This part ties a robot's arm turret to its chassis. From the chassis's middle (x right, y forward), it stands on posts with M5 threads at (0, −140), (0, 100) and (±28, −8). On top, a 100 mm drum at (0, 35) carries the turret on eight M4 screws on an 83 mm circle, and the arm puts up to 100 Nm on it, in any direction.

A 28 mm slip ring passes at (0, 35) and a 32 mm motor at (0, −47.4), which slides 2 mm each way. Leads pass at (−20, 57), (0, 128) and (0, −96), the last a 17 mm bundle. It also carries a 116 mm wide front camera bracket ending at y 146, a 56 mm wide rear one centred on x 31 and ending at y −168, a radio housing of 58 × 64 mm at (−29, −138) and a 32 mm square stop switch at (44, −72). Inside the drum, the turret's encoder head of 20 × 10 mm stands at (0, 59), on two M3 screws from below, 14 mm apart. Two are built a year.

The fittings set the outline: 120 mm covers the stop switch's edge at x 60, and y −172 to 150 covers both brackets. Everything sits on one level, so a flat plate does it, cut by laser and drilled in a jig.

With the arm sideways, the two middle screws resist tipping: 100 / 0.056 = 1.8 kN on one M5. The plate is 4.76 mm 6061. A countersunk M5 head takes 2.9 mm of that and leaves 1.9 mm under it, and the heads end flush, clear of what sits above.

Drum and brackets screw into M4 threads in the plate itself, so no nuts are needed above the moving tracks. The slip ring's hole is 28.4 mm and the motor's is 36 mm, which just allows its slide. The leads get holes of 8, 12 and 24 mm with room for grommets. Two windows under the front bracket save about 28 g.

The part in FreeCAD (millimetres):

```python
"""Base plate."""

import FreeCAD as App
import Part
from FreeCAD import Vector
from math import cos, radians, sin

PLATE = 4.76
CLEAR = {2.5: 2.9, 3: 3.4, 4: 4.5, 5: 5.5, 6: 6.6}  # ISO 273


def circle_of(count, diameter, start=0.0, centre=(0, 0)):
    turns = [radians(start + 360 * k / count) for k in range(count)]
    return [(centre[0] + diameter / 2 * cos(t), centre[1] + diameter / 2 * sin(t)) for t in turns]


def grid(us, vs):
    return [(u, v) for u in us for v in vs]


def moved(spots, du, dv=0.0):
    return [(u + du, v + dv) for u, v in spots]


POST_Y = (-140, 100)
TURRET_POST_Y = -8
POST_HEAD_X = 28
BASE_W = 120
BASE_Y = (-172, 150)
TURRET_Y = 35
RING_OUTER_SCREWS = circle_of(8, 83, 22.5)
TURRET_CENTRES = 82.4
TURRET_MOTOR_Y = TURRET_Y - TURRET_CENTRES
TURRET_MOTOR_HOLE = 36
FOOT_SCREWS = [*grid((-35, 35), [9]), *grid((-18, 18), [-30])]
STATOR_D = 28
STATOR_SCREWS = grid((-22, 22), [0])
TURRET_HEAD_AT, HEAD_SCREWS = (0, TURRET_Y + 24), [(-7, 0), (7, 0)]
STOP_AT, STOP_SCREWS = (44, -72), [(-11, -11), (11, 11)]
RADIO_AT = (-29, -138)
RADIO_SCREWS = [(0, -24), (0, 24)]
FRONT_BRACKET, REAR_BRACKET = (0, 146, 116), (31, -168, 56)  # x, y of the upright, width
BRACKET_SCREWS = [(-14, -32), (14, -32)]
BASE_WINDOWS = [(side * 22, side * 50, 98, 138) for side in (-1, 1)]  # under the front bracket
BASE_CABLE_HOLES = [((-20, TURRET_Y + 22), 8), ((0, 128), 12), ((0, -96), 24)]
BASE_POST_SCREWS = grid([0], POST_Y) + grid((-POST_HEAD_X, POST_HEAD_X), [TURRET_POST_Y])
BASE_BRACKET_SCREWS = moved(BRACKET_SCREWS, *FRONT_BRACKET[:2]) + moved([(-x, -y) for x, y in BRACKET_SCREWS], *REAR_BRACKET[:2])
BASE_UNDER_SCREWS = moved(STOP_SCREWS, *STOP_AT) + moved(HEAD_SCREWS, *TURRET_HEAD_AT)


def bore(part, spots, d, depth):
    return part.cut([Part.makeCylinder(d / 2, depth, Vector(x, y, PLATE - depth)) for x, y in spots])


def flare(part, spots, d, width):
    return part.cut([Part.makeCone(d / 2, d / 2 + width, width, Vector(x, y, PLATE - width)) for x, y in spots])


def sink(part, spots, size, depth):
    """A hole for an ISO 10642 head."""
    part = bore(part, spots, CLEAR[size], depth)
    return flare(part, spots, CLEAR[size], (2.24 * size - CLEAR[size]) / 2)


def rounded_plate(u0, u1, v0, v1, r):
    """A plate with its upright edges rounded."""
    box = Part.makeBox(abs(u1 - u0), abs(v1 - v0), PLATE, Vector(min(u0, u1), min(v0, v1), 0))
    upright = [e for e in box.Edges if e.BoundBox.ZLength > PLATE / 2]
    return box.makeFillet(r, upright)


def make_base_plate():
    part = rounded_plate(-BASE_W / 2, BASE_W / 2, *BASE_Y, 6)
    part = part.cut([rounded_plate(*window, 6) for window in BASE_WINDOWS])
    for spot, d in [*BASE_CABLE_HOLES, ((0, TURRET_MOTOR_Y), TURRET_MOTOR_HOLE), ((0, TURRET_Y), STATOR_D + 0.4)]:
        part = bore(part, [spot], d, PLATE)
    part = sink(part, BASE_POST_SCREWS, 5, PLATE)
    part = bore(part, moved(RING_OUTER_SCREWS, 0, TURRET_Y) + moved(FOOT_SCREWS, 0, TURRET_MOTOR_Y) + BASE_BRACKET_SCREWS, 4, PLATE)
    part = bore(part, moved(RADIO_SCREWS, *RADIO_AT) + moved(STATOR_SCREWS, 0, TURRET_Y), 3, PLATE)
    part = bore(part, BASE_UNDER_SCREWS, CLEAR[3], PLATE)
    return part.removeSplitter()


result = make_base_plate()
Part.show(result)
```
